Two identical screws in each artificial knee set how fast air passes between the cylinder's chambers, from fully shut to open in three turns, with a small hex key. A ball lies 2.7 mm down the 2 mm air hole that it has to close. Measured up from that hole's edge, the screw passes a key well 4 mm wide up to 2.5, a side port that ends just below 6, and a 6.5 mm bore for its seal, then meets an M8 x 1 thread from 12.3 upward; a stop at 22.5 ends its way out. The air reaches 10 bar and may be damp, and the yearly need is 1,600.

Fine control in only three turns needs a slender taper. The pin is 1.98 mm in a 2 mm hole and narrows by 1.5 degrees a side, so about 0.06 mm² opens as it leaves the seat and each of the first two turns adds about 0.16. Above it a 45 degree cone shuts on the hole's edge.

The ball limits the pin to 2.5, so at three turns it is 0.5 out of the hole; a 0.3 chamfer leads it back in, and the last turn is coarse.

A 3 mm stem clears the key well. From 5 up there is a 6.4 land; just above the port it carries an O-ring of 1 mm cord, which seals and also holds the setting by friction. The thread runs from 14.8 to 19.5, which leaves the 3 mm of travel below the stop.

Free-cutting brass turns cleanly and does not rust. Cone, groove and thread come from one chucking; the 2.5 mm socket is then broached.

The model, in FreeCAD:

```python
"""Valve needle. z = 0 where its cone meets the seat."""

import math
import FreeCAD as App
import Part
from FreeCAD import Vector

LEAD = 0.4
VALVE_D = 8
NEEDLE_PIN_D, NEEDLE_TAPER, NEEDLE_STEM_D = 1.98, 1.5, 3  # the pin opens 0.16 mm2 a turn; the cone above it shuts
NEEDLE_TIP, NEEDLE_LAND, NEEDLE_RING = 2.5, 5, 6.5  # lengths from the seat
NEEDLE_LEAD = 0.3  # fully open, the pin is out of its seat; this chamfer leads it back in
NEEDLE_THREAD, NEEDLE_TOP, NEEDLE_KEY, NEEDLE_KEY_DEEP = 14.8, 19.5, 2.5, 3
NEEDLE_D = 6.4
VALVE_GROOVE_D = 4.9
VALVE_GROOVE_W = 1.3
VALVE_SEAT_HOLE = 2
POINT = math.tan(math.radians(31))  # rise of a drill's point over its radius


def spun(*places):
    """The solid that an (r, z) outline sweeps about z."""
    points = [Vector(r, 0, z) for r, z in places]
    face = Part.Face(Part.makePolygon(points + points[:1]))
    return face.revolve(Vector(0, 0, 0), Vector(0, 0, 1), 360)


def drilling(*steps, lead=LEAD):
    """A stepped hole along z from a chamfered mouth at 0; each step (diameter, depth) ends in a drill's point."""
    places = [(0, -1), (steps[0][0] / 2 + lead, -1), (steps[0][0] / 2 + lead, 0), (steps[0][0] / 2, lead)]
    for (d, depth), (following, _) in zip(steps, [*steps[1:], (0, 0)]):
        places += [(d / 2, depth), (following / 2, depth + (d - following) / 2 * POINT)]
    return spun(*places)


def groove(d, root, middle, width):
    """The places of a groove in an outline that rises along the diameter d."""
    return [(d / 2, middle - width / 2), (root / 2, middle - width / 2), (root / 2, middle + width / 2), (d / 2, middle + width / 2)]


def hex_socket(z, across, depth, way):
    """A key's socket in the face at z, drilled and then broached; way is +1 or -1 along z."""
    corner = across / 2 / math.cos(math.radians(30))
    points = [Vector(corner * math.cos(math.radians(60 * i)), corner * math.sin(math.radians(60 * i)), 0) for i in range(6)]
    socket = Part.Face(Part.makePolygon(points + points[:1])).extrude(Vector(0, 0, depth))
    socket = socket.fuse(drilling((across, depth + 0.5), lead=0.25)).removeSplitter()
    place = App.Placement(Vector(0, 0, z), App.Rotation(Vector(1, 0, 0), 90 - 90 * way))
    return socket.transformed(place.toMatrix())


taper, seat, pin, stem, land = math.tan(math.radians(NEEDLE_TAPER)), VALVE_SEAT_HOLE / 2, NEEDLE_PIN_D / 2, NEEDLE_STEM_D / 2, NEEDLE_D
tip = pin - taper * (NEEDLE_TIP - NEEDLE_LEAD)
needle = spun((0, -NEEDLE_TIP), (tip - NEEDLE_LEAD, -NEEDLE_TIP), (tip, NEEDLE_LEAD - NEEDLE_TIP), (pin, pin - seat),
              (stem, stem - seat), (stem, NEEDLE_LAND), (land / 2 - 0.2, NEEDLE_LAND), (land / 2, NEEDLE_LAND + 0.2),
              *groove(land, VALVE_GROOVE_D, NEEDLE_RING, VALVE_GROOVE_W), (land / 2, NEEDLE_THREAD - (VALVE_D - land) / 2), (VALVE_D / 2, NEEDLE_THREAD),
              (VALVE_D / 2, NEEDLE_TOP - 0.6), (VALVE_D / 2 - 0.6, NEEDLE_TOP), (0, NEEDLE_TOP))
needle = needle.cut(hex_socket(NEEDLE_TOP, NEEDLE_KEY, NEEDLE_KEY_DEEP, -1)).removeSplitter()

result = needle
Part.show(result)
```
